- Job: cover the front top of an indoor robot's base, and come off forwards for service while the upper body, underside 300 mm above the floor, stays on.
- Datum: x from the centre plane, y from the drive axle (front negative), z from the floor.
- Chassis plate: top at z 194.8, M4 threads at (±179, −171).
- Laser scanner: 64 mm body on the axis (0, −150), rising through the cover; its beam at z 280 must stay free.
- Fixed rear shell: carries the same form on behind this cover. The base's outline is 420 wide and reaches y −245 in front, with R58 corners, top at z 245, and a raised tier 332 wide up to z 262. The rear shell's skin is 3 mm thick.
- Moving bumper below: upper edge at z 174.5.
- Camera pane in the front: 42 × 22, centre z 214.
- Load: 50 N hand push. 1,500 a year.

The scanner decides the seam. If the lid ended behind it, the lid would have to lift over the scanner, and the upper body is in the way. I split the cover on the scanner's axis, so a half-round notch of 34 mm radius slides off forwards with 2 mm of clearance.

At 1,500 a year, injection moulded ABS gives the outline, tier and screw wells in one piece, with a 3 mm wall and 1 degree of draft on the outer walls. The window opening faces forwards, across the mould's draw, and costs one slide.

Two tongues, 50 mm wide and 2 mm thick, reach about 6 mm under the rear shell's edge and hold the back down. Only two screws remain, in wells that stand on the chassis plate and pass a push into it. Their 5.5 mm holes let the plastic move 0.75 mm each way round an M4 screw.

The model, in CadQuery:

```python
"""Base lid. Slides off forward under the cabinet, and frees lidar, depth camera and bumper, behind which the servo driver lies."""

import math
import cadquery as cq

SIDES = (-1, 1)  # left, right
WALL = 3
DRAFT, LOW_DRAFT, SHUT_OFF = 1, 0.6, 3
WELL_D = 15  # sunk seat of an M4 screw
LOOSE_M4 = 5.5  # lets a moulding grow on the metal frame
BASE_W, BASE_D, BASE_R, BASE_EDGE = 420, 490, 58, 18
BASE_Z = 82
BUMPER_TOP = 176
BASE_TOP = 245
TIER_W, TIER_FRONT, TIER_TOP, TIER_SLOPE = 332, -222, 262, 30
LID_SCREWS = [(s * 179, -171) for s in SIDES]
LID_TONGUE, LID_TONGUE_X = (50, 7, 2), 95
WINDOW_W = 42
WINDOW_H = 22
WINDOW_Z = 214
BAND_R = 45
TOP_Z = 190
TOP_T = 4.76
TOP_FACE = TOP_Z + TOP_T
LIDAR_Y = -150
LIDAR_D = 64


def tan(degrees):
    return math.tan(math.radians(degrees))


def level(z):
    """The plane at height z: (x, y), facing up."""
    return cq.Workplane("XY", origin=(0, 0, z))


def plan(z, w, front, rear, r, inset=0):
    """A shell's outline from above."""
    sketch = cq.Sketch().rect(w - 2 * inset, rear - front - 2 * inset).vertices().fillet(r - inset)
    return cq.Workplane("XY", origin=(0, (front + rear) / 2, z)).placeSketch(sketch)


def cones(z, d, length, at, angle=LOW_DRAFT):
    """Bosses or wells of diameter d at height z, widening toward their root."""
    cone = cq.Solid.makeCone(d / 2, d / 2 + length * tan(angle), length)
    return level(z).pushPoints(at).eachpoint(lambda loc: cone.moved(loc), True)


def base_form(inset):
    """Origin at BASE_Z."""
    tier = (
        plan(BASE_TOP - BASE_Z - inset - 1, TIER_W, TIER_FRONT, 0, BAND_R, inset * 0.6)
        .extrude(TIER_TOP - BASE_TOP + 1, taper=TIER_SLOPE)
        .faces(">Z").edges().fillet(8 - inset)
    )
    return (
        plan(0, BASE_W, -BASE_D / 2, BASE_D / 2, BASE_R, inset)
        .extrude(BASE_TOP - BASE_Z - inset, taper=DRAFT)
        .faces(">Z").edges().fillet(BASE_EDGE - inset)
        .union(tier)
    )


def lid_room():
    """What the base lid takes of the base's form: all above the bumper and ahead of the lidar's axis. Origin at BASE_Z."""
    low, knee, seam = BUMPER_TOP - BASE_Z, TIER_TOP - WALL - BASE_Z, LIDAR_Y
    side = [(-BASE_D, low), (seam - (knee - low) * tan(SHUT_OFF), low), (seam, knee), (seam, knee + 2 * WALL), (-BASE_D, knee + 2 * WALL)]
    return cq.Workplane("YZ").polyline(side).close().extrude(BASE_W, both=True)


def base_skin(screws):
    """The hollow form that base shell and lid share, with wells down to the top plate. Origin at BASE_Z."""
    seat, tier = TOP_FACE - BASE_Z, TIER_TOP - BASE_Z
    return (
        base_form(0)
        .cut(base_form(WALL))
        .cut(level(tier).center(0, LIDAR_Y).circle(LIDAR_D / 2 + 2).extrude(-WALL))
        .union(cones(seat, WELL_D, BASE_TOP - TOP_FACE - 1, screws))
        .cut(cones(seat + WALL, WELL_D - 5, tier - seat, screws))
        .cut(level(seat).pushPoints(screws).circle(LOOSE_M4 / 2).extrude(WALL))
    )


wide, reach, thick = LID_TONGUE
window = (
    cq.Workplane("XZ", origin=(0, -BASE_D / 2, WINDOW_Z - BASE_Z))
    .rect(WINDOW_W, WINDOW_H)
    .extrude(-3 * WALL)
    .edges("|Y").fillet(4)
)
tongues = (
    level(TIER_TOP - WALL - BASE_Z)
    .pushPoints([(s * LID_TONGUE_X, LIDAR_Y + (reach - WALL) / 2) for s in SIDES])
    .rect(wide, reach + WALL)
    .extrude(-thick)
    .edges("|Z").fillet(2)
)
lid = (
    base_skin(LID_SCREWS)
    .intersect(lid_room())  # its rear seam lies in the lidar's slot
    .cut(window)
    .union(tongues)  # tongues under the shell's edge
)

result = lid
```
